Under a camera dome, this bracket stands on a turning wheel and carries one end of the camera's tilt axis with its motor; 100 are made a year. From the point where the tilt axis crosses the wheel's vertical axis, with x outward along the tilt axis, y up and z astern, the wheel's top is at y = -76, with M3 screws from below at x = 21, z = ±14, an 8 × 16 × 5 bearing starts at x = 19, a 24 mm flange turns up to x = 18, and a shroud is fixed by an M2.5 screw at x = 22, y = 28. A worm turns the camera through a worm wheel 52 mm across, which lies at x = 28.5 to 33.5 on the tilt axis. The worm's middle, 33.05 mm from that axis, is at x = 31, y = -30, z = 14, its axis rises 25 degrees astern, and a NEMA 8 motor faces it from 23 mm ahead along that axis; a 2.5 mm stop pin 17.5 mm below the tilt axis and a 5 mm home sensor 19 mm from it, ahead and 10 degrees down, are needed too, the drive gives 0.07 N m, and everything above y = -24.5 stays within 47 mm of the vertical axis.

Bearing and motor lug must keep the worm's centre distance, so I mill them in one piece from 6061. The lug's 15.03 mm bore locates the motor's pilot.

The 20 mm motor is centred at x = 31 and so begins at x = 21. I put the 3 mm web on the inner side, from x = 17 to 20, which clears it by 1 mm. The lug stands out from the web to x = 42, and its far corner is about 43.5 mm from the vertical axis.

The bearing needs more depth than the web has, so a boss 30 mm across runs out to x = 25. A recess 26 mm wide clears the camera's turning flange by 1 mm all round. The foot is 40 mm long and 9 high, with blind M3 threads.

The web widens ahead for the sensor's hole. The stop pin is pressed in; at 0.07 N m it takes only 4 N. A post above the boss holds the shroud's screw.

The part in CadQuery (millimetres):

```python
"""Drive cheek. Carries the tilt motor, the stop pin and the home sensor.

Here z runs outward along the tilt axis, y up and x astern: the brief's x and z change places."""

import math
import cadquery as cq

SIDES = (1, -1)  # left, right


def cos(degrees):
    return math.cos(math.radians(degrees))


def sin(degrees):
    return math.sin(math.radians(degrees))


PITCH = {2: 0.4, 2.5: 0.45, 3: 0.5, 4: 0.7, 5: 0.8, 6: 1, 8: 1.25, 10: 1.5, 12: 1, 16: 1.5, 17: 1, 20: 1, 24: 1.5}
CLEARANCE = {2: 2.4, 2.5: 2.9, 3: 3.4, 4: 4.5, 5: 5.5}
DRILL_POINT = 0.3  # 118 degrees: length of the point over the diameter
BEARING_GRIP = 0.01
PIN_GRIP = 0.02
DECK_Z = 221
PAN_BOSS_Z = -56
LID_T = 16
RING_H = 21
MODULE = 1
TILT_TEETH = 50
WORM_D = 16
WORM_ANGLE = math.degrees(math.asin(MODULE / WORM_D))
FACE_MODULE = MODULE / cos(WORM_ANGLE)
TILT_CENTRES = (WORM_D + FACE_MODULE * TILT_TEETH) / 2
PAN_BEARING = (25, 37, 7)
PAN_BEARING_Z = 10
PAN_TOP = PAN_BEARING_Z + PAN_BEARING[2]
STEPPER_PILOT_D = 15
STEPPER_SCREWS = [(sx * 8, sy * 8) for sx in SIDES for sy in SIDES]
STEPPER_Z, STEPPER_LUG, STEPPER_LUG_T, STEPPER_PLAY = -23, 22, 3, 0.03  # from the worm's middle; the lug's bore sets the centre distance
TILT_Z = DECK_Z + LID_T + RING_H
TILT_H = TILT_Z - DECK_Z - PAN_BOSS_Z - PAN_TOP  # over the pan wheel
TILT_BEARING, TILT_WORM_ANGLE = (8, 16, 5), 25  # 688; the worm lies so far behind the plumb line
CHEEK_FOOT_X = 17
CHEEK_BOSS_X = 19
CHEEK_WEB_X = 22
CHEEK_X = 25
CHEEK_FOOT = (40, 9)
CHEEK_TOP = 28
CHEEK_SCREWS = [(21, -14), (21, 14)]
DRIVE_WEB_X, DRIVE_BOSS_R, DRIVE_RECESS_D = 20, 15, 26  # the drive cheek's web lies on its inner side, which leaves room for the motor
STOP_R = 17.5
STOP_D = 2.5
STOP_ANGLE = -90
TILT_SENSOR_R = 19
TILT_SENSOR_ANGLE = -170
TILT_WHEEL_X = 28.5
TILT_WHEEL_W = 5
SENSOR_D = 5


def bore(origin, *steps):
    """A stepped hole along y from its origin through corners (diameter, y), ending in a point."""
    points = [(0, 0), (steps[0][0] / 2, 0), *[(d / 2, y) for d, y in steps]]
    return cq.Workplane("XY", origin=origin).polyline(points).close().revolve(360, (0, 0), (0, 1))


def tapped(origin, size, thread):
    """A blind thread with its drilled end, down from its origin."""
    core, depth = size - PITCH[size], thread + 2 * PITCH[size]
    return bore(origin, (size, -thread), (core, -thread), (core, -depth), (0, -depth - DRILL_POINT * core))


def stepper_lug():
    """Holds a NEMA 8 motor, square to the axis of its worm."""
    worm = cq.Plane(origin=(0, -TILT_CENTRES, TILT_WHEEL_X + TILT_WHEEL_W / 2), xDir=(0, 1, 0), normal=(1, 0, 0))
    return (
        cq.Workplane(worm)
        .workplane(offset=STEPPER_Z)
        .rect(STEPPER_LUG, STEPPER_LUG)
        .circle((STEPPER_PILOT_D + STEPPER_PLAY) / 2)
        .pushPoints(STEPPER_SCREWS)
        .circle(CLEARANCE[2] / 2)
        .extrude(STEPPER_LUG_T)
        .rotate((0, 0, 0), (0, 0, 1), TILT_WORM_ANGLE)
    )


def cheek():
    """Around the tilt axis: a web with its foot, the bearing's boss and the shroud's post."""
    foot = CHEEK_FOOT[0] / 2
    front = -TILT_SENSOR_R - SENSOR_D
    corners = [
        (-foot, -TILT_H),
        (foot, -TILT_H),
        (foot, -60),
        (DRIVE_BOSS_R + 2, 6),
        (5, CHEEK_TOP),
        (-5, CHEEK_TOP),
        (front, 4),
        (front, -10),
        (-foot, -60),
    ]
    web = cq.Sketch().polygon([*corners, corners[0]]).vertices("not(<Y or >Y)").fillet(8)
    body = cq.Workplane("XY", origin=(0, 0, CHEEK_FOOT_X)).placeSketch(web).extrude(CHEEK_X - CHEEK_WEB_X)

    boss = cq.Workplane("XY", origin=(0, 0, CHEEK_BOSS_X)).circle(DRIVE_BOSS_R).extrude(CHEEK_X - CHEEK_BOSS_X)
    post = cq.Workplane("XY", origin=(0, 0, CHEEK_BOSS_X)).box(
        10, CHEEK_TOP, CHEEK_X - CHEEK_BOSS_X, centered=(True, False, False)
    )
    base = cq.Workplane("XY", origin=(0, -TILT_H, CHEEK_FOOT_X)).box(
        *CHEEK_FOOT, CHEEK_X - CHEEK_FOOT_X, centered=(True, False, False)
    )
    body = body.union(boss).union(post).union(base)

    seat = (
        cq.Workplane("XY", origin=(0, 0, CHEEK_BOSS_X))
        .circle((TILT_BEARING[1] - BEARING_GRIP) / 2)
        .extrude(TILT_BEARING[2])
    )
    passage = cq.Workplane("XY", origin=(0, 0, CHEEK_BOSS_X)).circle(13.5 / 2).extrude(CHEEK_X - CHEEK_BOSS_X)
    body = body.cut(seat).cut(passage)

    for x, y in CHEEK_SCREWS:
        body = body.cut(
            bore(
                (y, -TILT_H, x),
                (3, CHEEK_FOOT[1] - 2),
                (2.5, CHEEK_FOOT[1] - 2),
                (2.5, CHEEK_FOOT[1] - 1),
                (0, CHEEK_FOOT[1] - 0.25),
            )
        )  # M3
    return body.cut(tapped((0, CHEEK_TOP, CHEEK_WEB_X), 2.5, 6))


driven = cheek().union(stepper_lug())

# clears the trunnion's flange
recess = (
    cq.Workplane("XY", origin=(0, 0, CHEEK_FOOT_X))
    .circle(DRIVE_RECESS_D / 2)
    .extrude(CHEEK_BOSS_X - CHEEK_FOOT_X)
)
driven = driven.cut(recess)

for r, angle, d in (
    (STOP_R, STOP_ANGLE, STOP_D - PIN_GRIP),
    (TILT_SENSOR_R, TILT_SENSOR_ANGLE, SENSOR_D + 0.1),
):
    hole = (
        cq.Workplane("XY", origin=(r * cos(angle), r * sin(angle), CHEEK_FOOT_X))
        .circle(d / 2)
        .extrude(DRIVE_WEB_X - CHEEK_FOOT_X)
    )
    driven = driven.cut(hole)

result = driven
```
